Each shallow drawer of a jewelry box has a bare front board, 202 wide, 41 high and 6 mm thick, and this part gives it its finished face. The covered front has to come out at 203 x 42 mm, to leave even gaps to its neighbours. Measured from the board's lower edge, the drawer's walls reach 38 mm up its back, so 3 mm stays free above them. The side walls sit in rebates 6 mm wide and 3 mm deep, which run up the board's whole back at both ends, so a notch 3 mm high stays open above each of them. That free strip meets a shelf's front edge every time the drawer is pushed shut. Another covering wraps the drawer's walls and floor and begins 0.5 mm behind the board. A pull with two 5.5 mm feet stands on the face at mid-height, 12 mm to each side of the middle, held by 2.5 mm screws from inside. Four drawers a box make 80,000 a year, covered by hand.

The difference between 202 x 41 and 203 x 42 leaves 0.5 mm on each edge, so the cover is 0.5 mm leather, die-cut flat and folded round the board.

The top edge is the one seen from above and the one that strikes the shelf. Its flap covers the 6 mm edge and turns in 2.5 mm on the back. That fits the free 3 mm strip with room for the skin on the walls' top, and puts leather between board and shelf when the drawer shuts. Over the last 6 mm at each end, though, an open notch would leave the turn-in and the rear 3 mm of the flap with no board behind them, and the corner would dent under a finger. The front board's designer is therefore asked for a 6 x 3 x 3 mm block of MDF in each notch, glued in on top of the side wall before the cover goes on, flush with the board's top, end and back. The cover is drawn to fold round these filled corners.

The two ends and the bottom need no turn-in. Their flaps reach back 6.5 mm, just past the board, where they butt against the covering of the drawer's walls and floor. The joint doesn't overlap, so it adds nothing to the drawer's width or height.

Two 3.2 mm holes pass the pull's screws and disappear under its 5.5 mm feet.

The model, in CadQuery:

```python
"""Shallow front cover. Its top turns in where it meets the shelf; its other edges meet the covering of the drawer's walls and floor.

The board's front lies on z = 0, with its middle, not its lower edge, at the origin and its top at +y.
The notches over the side walls are filled with blocks before the cover goes on.
"""

import math

import cadquery as cq

SKIN = 0.5
BOARD = 6
THIN = 3
FIT = 0.2
TOWER = 102  # inner face of a tower wall
SHALLOW = 42
SIDE_PLAY = 0.5
DRAWER_W = 2 * (TOWER - SIDE_PLAY - SKIN)
PULL_SPAN = 24
RIVET_HOLE = 3.2
PULL_FEET = [(x, 0) for x in (-PULL_SPAN / 2, PULL_SPAN / 2)]


def front_size(height):
    return DRAWER_W, height - 2 * SKIN


def fold(length, reach, t=SKIN):
    """A flap of a sheet that lies under z = 0, folded up round the edge y = 0 of a board that lies on it."""
    c = math.sqrt(0.5)
    bend = (
        cq.Workplane("YZ")
        .moveTo(-t, -t)
        .threePointArc((-t + 2 * t * c, t - 2 * t * c), (t, t))
        .lineTo(0, t)
        .threePointArc((-t + t * c, t - t * c), (-t, 0))
        .close()
        .extrude(length / 2 - t, both=True)
    )
    wall = (
        cq.Workplane("XY", origin=(0, 0, t))
        .box(length - FIT, t, reach - t, centered=(True, False, False))
    )
    return bend.union(wall)


def wrap(length, depth, turn_in, span):
    """A flap that covers an edge and turns in on the back, square and cut back to a span."""
    back = fold(span, turn_in).rotate((0, 0, 0), (1, 0, 0), 90).translate((0, 0, depth))
    return fold(length, depth - SKIN).union(back)


def make_cover(size, top, left, bottom, right, holes, hole_d=RIVET_HOLE, t=SKIN):
    """A face with the given flap on each edge."""
    width, height = size
    cover = (
        cq.Workplane("XY", origin=(0, 0, -t))
        .box(width - 2 * t, height - 2 * t, t, centered=(True, True, False))
        .faces(">Z")
        .workplane(origin=(0, 0, 0))
        .pushPoints(holes)
        .hole(hole_d)
    )
    for i, (flap, across) in enumerate(zip((top, left, bottom, right), (height, width) * 2)):
        cover = cover.union(flap.translate((0, across / 2, 0)).rotate((0, 0, 0), (0, 0, 1), 90 * i))
    return cover


size = width, height = front_size(SHALLOW)
end = fold(height, BOARD + SKIN)

result = make_cover(size, wrap(width, BOARD, THIN - SKIN, span=width - FIT), end, fold(width, BOARD + SKIN), end, PULL_FEET)
```
